Last gear and output shaft of a model servo. Datum: output axis, z=0 at the deck; mm.
- Driven at y 15.4 by a 10-tooth pinion, module 0.7, 20°, shift +0.4, from z 6.6; ratio 3.4:1. Another wheel comes within 4.6 of the axis above z 14.35.
- Turns on a fixed bush, 9.96 outside, z 4.8 to 8.3, and in a ball bearing, 6x10x2.5, from z 19.4.
- O-ring 6x1.2 in an 8 bore, to z 24.
- Horn: 25-tooth spline, 5.9/5.4, up to z 28.4; 2.6x8 screw through a 1 mm floor.
- Sensor coupling from z 8.5, 2.6 thick: forks 3.1 wide need 0.04 squeeze; its loop, 3.5x9.2, must float.
- Fixed stops above z 14.35, beyond radius 5.4, faces at y 1.2: allow ±90°.
- 0.78 N m; 50 N sideways at z 29.8.
- -10 to 50 °C; 30,000 yearly.

Gear and shaft are one moulding, so no joint between them can slip. At the spline's base 0.78 N m gives 26 MPa in torsion and the side pull 16 MPa in bending, together about 48 MPa. Plain acetal would leave little margin there, so I use PA6-GF30.

The wheel has 34 teeth, 7 mm wide, on a 2 mm web. A sprue on the axis fills it evenly and leaves no weld line. It is then drilled away, and in the same chucking the 10 mm seat for the bush is bored true to the teeth.

Six ribs, 6.1 mm across, grip the bearing's inner ring. Above it the shaft is 5.94 mm, which squeezes the O-ring by 14%.

A slot of 3.06 mm takes the coupling's forks without play, across a free room of 4.2 x 9.6 mm for its loop. The lug is 2.4 mm thick and points to -y at neutral, so it never swings into the wheel on the other side.

CAD program (CadQuery, mm):

```python
"""Output gear. 34-tooth wheel with its stop lug, bearing journal and splined shaft; here z = 0 is the underside of the teeth, 6.6 above the deck"""

import math
import cadquery as cq


def polar(radius, angle):
    return radius * math.cos(math.radians(angle)), radius * math.sin(math.radians(angle))


CASE_H = 50
DRAFT = 0.6
LEAN = math.tan(math.radians(DRAFT))
DECK_Z = 26.5
LEAD_IN = 0.3
INSIDE_R = 0.4
CRUSH, CRUSH_RIBS, CRUSH_W, CRUSH_RELIEF = 0.1, 6, 0.6, 0.06  # press fits in plastic grip on ribs; interference and relief on the diameter
TOP = CASE_H - DECK_Z
TURRET_H = 1.3
STAGES = [(0.4, 10, 50, 2), (0.4, 12, 53, 2.5), (0.5, 10, 42, 4.5), (0.7, 10, 34, 7)]
PRESSURE_ANGLE, SHIFT = 20, 0.4  # the shift is in modules
BACKLASH = [(0, 0.08), (0, 0.08), (0.025, 0.035), (0, 0.05)]  # taken off pinion and wheel; least where it shows most at the horn
TIP_SHORTENING = [0, 0.035, 0.05, 0]  # off the wheel's tip radius: where acetal runs on acetal, the tips still clear the pinion's round roots when warm
FACES = [stage[3] for stage in STAGES]
HUB_H = 0.3
END_PLAY = 0.25
GATE_RELIEF_DEEP = 0.3
PAD_H = 0.25
THRUST_GAP = 0.05
WHEEL_GAP = 0.75  # between toothed rims that overlap in plan; end floats and tilt take up to 0.45 of it
FIRST_Z = PAD_H + THRUST_GAP + HUB_H  # undersides, from the deck
SECOND_Z = FIRST_Z + FACES[0] + WHEEL_GAP
OUTPUT_Z = SECOND_Z + FACES[1] + WHEEL_GAP
THIRD_WHEEL_Z = STOP_Z = OUTPUT_Z + FACES[3] + WHEEL_GAP
BOSS_Z = THIRD_WHEEL_Z + FACES[2] + HUB_H + END_PLAY
BEARING_BORE = 6
BEARING_W = 2.5
BEARING_Z = BOSS_Z
JOURNAL_D = BEARING_BORE - CRUSH_RELIEF
COLLAR_D = 7.2
BUSH_SEAT_D = 10
BUSH_L = 3.5
BUSH_Z = 4.8
SKIRT_D, OUTPUT_HUB_D, OUTPUT_RIM_R, OUTPUT_WEB = 13.6, 12.4, 9.1, 2
SPRUE_DRILL, SPRUE_POINT = 3, 0.9
LUG_T, LUG_R, LUG_TOP = 2.4, 9.5, 9.8
PLATE_L = 9.2
PLATE_T = 2.6
PLATE_FLOAT = 0.2
FORK_PINCH = 0.04
FORK_GAP = 1.1
FORK_TIP_R = 0.5
FORK_W = FORK_GAP + 4 * FORK_TIP_R
LOOP_ROOM_W, SOCKET_EYE_D = 4.2, 5.8
PLATE_Z = BUSH_Z + BUSH_L + 0.2
SOCKET_TOP = PLATE_Z + PLATE_T + GATE_RELIEF_DEEP + PLATE_FLOAT
SPLINE_TEETH = 25
SPLINE_D = 5.9
SPLINE_ROOT = 5.4
SPLINE_L = 3.5
SPLINE_TOP = TOP + TURRET_H + 0.1 + SPLINE_L
HORN_FLOOR = 1
HORN_SCREW_L = 8
HORN_SCREW_PILOT = 2.2


def drafted(corners, z, height):
    """A counterclockwise polygon extruded upward from z, its sides leaning in by the draft."""
    low = [cq.Vector(x, y, z) for x, y in corners]
    count = len(low)
    inward = [cq.Vector(0, 0, 1).cross((low[(k + 1) % count] - low[k]).normalized()) for k in range(count)]
    high = []
    for k in range(count):
        before, after = inward[k - 1], inward[k]
        shift = (before + after) * (height * LEAN / (1 + before.dot(after)))
        high.append(low[k] + shift + cq.Vector(0, 0, height))
    outlines = [low, high] + [[low[k - 1], low[k], high[k], high[k - 1]] for k in range(count)]
    faces = [cq.Face.makeFromWires(cq.Wire.makePolygon(outline, close=True)) for outline in outlines]
    return cq.Workplane(obj=cq.Solid.makeSolid(cq.Shell.makeShell(faces)))


def revolved(points):
    """A round feature on the z axis, from half its section; a corner is (radius, height) or (radius, height, fillet)."""
    corners = [point[:2] for point in points]
    half = cq.Sketch().polygon(corners + corners[:1])
    for point in points:
        if len(point) == 3:
            corner = cq.selectors.NearestToPointSelector((point[0], point[1], 0))
            half = half.vertices(corner).fillet(point[2]).reset()
    return cq.Workplane("XZ").placeSketch(half).revolve(360, (0, 0, 0), (0, 1, 0))


def pin_hole(mouth, floor, diameter, lead_in):
    """Corners of a hole with a lead-in at its mouth."""
    way = math.copysign(lead_in, floor - mouth)
    return [(0, mouth), (diameter / 2 + lead_in, mouth), (diameter / 2, mouth + way), (diameter / 2, floor), (0, floor)]


def flutes(bore, z, height):
    """The reliefs between the ribs of a seat for a pressed ring."""
    plane = cq.Workplane("XY", origin=(0, 0, z))
    ribs = plane.polarArray(bore / 2, 0, 360, CRUSH_RIBS).rect(1, CRUSH_W).extrude(height)
    return plane.circle(bore / 2 + CRUSH).circle((bore - CRUSH_RELIEF) / 2).extrude(height).cut(ribs)


def tip_radius(module, count, shift):
    return module * (count / 2 + 1 + shift)


def teeth(module, count, shift, z, turn, backlash, shortening=0):
    """An involute spur gear at height z, with full round roots that run into the flanks without a notch; its first tooth points at the angle turn."""
    angle = math.radians(PRESSURE_ANGLE)
    pitch = module * count / 2
    base, tip, root = pitch * math.cos(angle), tip_radius(module, count, shift) - shortening, pitch - module * (1.25 - shift)
    involute = lambda a: math.tan(a) - a
    thickness = module * (math.pi / 2 + 2 * shift * math.tan(angle)) - backlash
    half = lambda r: math.degrees(thickness / (2 * pitch) + involute(angle) - involute(math.acos(min(base / r, 1))))
    step, foot = 360 / count, root
    for _ in range(6):
        gap = math.radians(step / 2 - half(foot))
        flank = math.acos(min(base / foot, 1)) + gap
        foot = (root + foot * math.sin(gap) * math.tan(math.pi / 4 - flank / 2)) / math.cos(gap)
    radii = [foot + (tip - foot) * k / 4 for k in range(5)]
    plan = cq.Workplane("XY", origin=(0, 0, z)).moveTo(*polar(foot, turn - half(foot)))
    for at in (turn + k * step for k in range(count)):
        plan = (
            plan.spline([polar(r, at - half(r)) for r in radii[1:]], includeCurrent=True)
            .lineTo(*polar(tip, at + half(tip)))
            .spline([polar(r, at + half(r)) for r in reversed(radii[:-1])], includeCurrent=True)
            .threePointArc(polar(root, at + step / 2), polar(foot, at + step - half(foot)))
        )
    return plan.close()


def wheel(stage, z):
    module, _, count, _ = STAGES[stage]
    return teeth(module, count, -SHIFT, z, -90 + 180 / count, BACKLASH[stage][1], TIP_SHORTENING[stage])


def spline():
    """Corners of the serrations of the Futaba 25-tooth spline."""
    step = 360 / SPLINE_TEETH
    corners = [(SPLINE_ROOT, -0.42), (SPLINE_D, -0.12), (SPLINE_D, 0.12), (SPLINE_ROOT, 0.42)]
    return [polar(d / 2, (k + part) * step) for k in range(SPLINE_TEETH) for d, part in corners]


web = BUSH_Z + BUSH_L + THRUST_GAP - OUTPUT_Z
web_top, rim_r, skirt = web + OUTPUT_WEB, OUTPUT_RIM_R, BUSH_Z + 0.2 - OUTPUT_Z
collar, end = BEARING_Z - OUTPUT_Z, SPLINE_TOP - OUTPUT_Z
socket_top = SOCKET_TOP - OUTPUT_Z
socket_r, rib_r = PLATE_L / 2 + PLATE_FLOAT, (BEARING_BORE + CRUSH) / 2

gear = (
    wheel(3, 0).extrude(FACES[3])
    .cut(revolved([(0, 0), (rim_r + 0.1, 0), (rim_r, web, INSIDE_R), (0, web)]))
    .cut(revolved([(0, web_top), (rim_r, web_top, INSIDE_R), (rim_r + 0.1, FACES[3]), (0, FACES[3])]))
)

# Skirt, hub, collar and ribbed journal
gear = gear.union(revolved([
    (0, skirt), (SKIRT_D / 2, skirt), (SKIRT_D / 2 + 0.1, web), (SKIRT_D / 2 + 0.1, web_top), (OUTPUT_HUB_D / 2 + 0.1, web_top, INSIDE_R),
    (OUTPUT_HUB_D / 2, FACES[3]), (COLLAR_D / 2 + 0.1, FACES[3], 2 * INSIDE_R), (COLLAR_D / 2, collar),
    (rib_r, collar), (rib_r, collar + BEARING_W - LEAD_IN), (JOURNAL_D / 2, collar + BEARING_W), (JOURNAL_D / 2, end - SPLINE_L), (0, end - SPLINE_L),
]))
gear = gear.cut(flutes(BEARING_BORE, collar, BEARING_W))
serrations = drafted(spline(), end - SPLINE_L, SPLINE_L).cut(
    revolved([(SPLINE_ROOT / 2 - 0.1, end), (SPLINE_D / 2 + 0.05, end - 0.4), (SPLINE_D / 2 + 0.05, end)])
)
gear = gear.union(serrations)

# Stop lug
flare = 2 * (STOP_Z - OUTPUT_Z - web_top) * LEAN
lug = (
    cq.Workplane("XY", origin=(0, 0, web_top))
    .center(0, -LUG_R / 2)
    .rect(LUG_T + flare, LUG_R)
    .extrude(LUG_TOP - web_top, taper=DRAFT)
)
gear = gear.union(lug)

# Seat for the bush
gear = gear.cut(revolved(pin_hole(skirt, web, BUSH_SEAT_D, LEAD_IN)))

# Socket for the drive plate: a slot that squeezes its forks, across a free room for its loop
slot = (FORK_W - FORK_PINCH) / 2
forks = (
    cq.Workplane("YZ")
    .polyline([
        (-slot - LEAD_IN, web), (slot + LEAD_IN, web), (slot, web + 2 * LEAD_IN),
        (slot, socket_top), (-slot, socket_top), (-slot, web + 2 * LEAD_IN),
    ])
    .close()
    .extrude(PLATE_L, both=True)
    .intersect(cq.Workplane("XY").circle(socket_r).extrude(end))
)
socket = cq.Workplane("XY", origin=(0, 0, web))
loop_room = socket.slot2D(2 * socket_r, LOOP_ROOM_W, 90).extrude(socket_top - web)
eye = socket.circle(SOCKET_EYE_D / 2).extrude(socket_top - web)
gear = gear.cut(forks).cut(loop_room.union(eye))

# Blind hole for the horn screw, cored on down the shaft, and the drill's point where the sprue stood
floor = socket_top + OUTPUT_WEB
hole = pin_hole(end, end + HORN_FLOOR - HORN_SCREW_L, HORN_SCREW_PILOT, LEAD_IN)[:-1] + [(HORN_SCREW_PILOT / 2 - 0.1, floor), (0, floor)]
gear = gear.cut(revolved(hole))
gear = gear.cut(revolved([(0, socket_top), (SPRUE_DRILL / 2, socket_top), (0, socket_top + SPRUE_POINT)]))

result = gear
```
